- Closes each end of a robot vacuum's brush roller. One end is driven, the other turns on a pin, and one piece should serve both.
- Datum: the roller's axis; z 0 is the roller's end face, z runs inward.
- Core: ABS tube, 22 mm across, starting at z 1.6, with an 11 mm square bore (corners R1) and four lengthwise slots. Rubber blades and brush strips lie loose in these and mustn't slide out.
- Drive peg: 6 mm square, tapered by 3° a side, reaching to z 4.6. The owner tilts the roller onto it.
- Bearing pin: steel, 3.1 mm from z 6 to 12, 2.96 mm further out, with a 5 mm head at z 12. It is put in from the inner end.
- The chamber's wall is 2 mm beyond the end face; the floor is 20 mm below the axis.
- Torque 0.045 N m, 0.11 N m jammed; 1,100 rpm; hair, grit.
- 200,000 yearly.

Making both ends alike saves a mould and a mix-up on the line. So each has a square socket for the peg and, behind it, a 3 mm hole for the pin. The pin presses into the hole, and its head stops it from being pulled outward.

PA6 is tough enough for a socket that is used at every cleaning. It is 6.3 mm square, 5.6 mm deep and slightly tapered, so the peg finds its way in at a tilt. The wall round it is 2.3 mm.

A square plug, 10.9 mm wide, fits the core's bore and carries the torque. The glue only has to keep the end from coming off. After 3 mm the plug tapers by 4°, to enter easily.

The flange is 23.5 mm across, a little more than the core, so it covers all four slots and shuts blades and strips in. At 1.6 mm it just fills the length that the core leaves.

The part in CadQuery (millimetres):

```python
"""Roller end."""

import cadquery as cq

DRAFT = 1  # degrees
FINE = 0.6  # draft of ribs, bores and seats
CORE_D = 22
CORE_BORE, PEG = 11, 6  # square drive


def rounded_square(w, r):
    return cq.Sketch().rect(w, w).vertices().fillet(r)


END_T = 1.6  # flange of a roller end


def make_roller_end():
    """z = 0 is its outer face; it takes the drive's peg at one end of the roller, a pin at the other."""
    drive = rounded_square(CORE_BORE - 0.1, 1)
    socket = rounded_square(PEG + 0.3, 0.5)

    end = cq.Workplane("XY").circle((CORE_D + 1.5) / 2).extrude(END_T)
    end = end.union(cq.Workplane("XY", origin=(0, 0, END_T)).placeSketch(drive).extrude(3))
    end = end.union(
        cq.Workplane("XY", origin=(0, 0, END_T + 3)).placeSketch(drive).extrude(7.6 - END_T - 3, taper=4)
    )
    end = end.union(cq.Workplane("XY", origin=(0, 0, 7.6)).circle(6.6 / 2).extrude(12 - 7.6, taper=FINE))
    end = end.cut(cq.Workplane("XY").placeSketch(socket).extrude(5.6, taper=DRAFT))
    return end.cut(cq.Workplane("XY").circle(3 / 2).extrude(12))


result = make_roller_end()
```
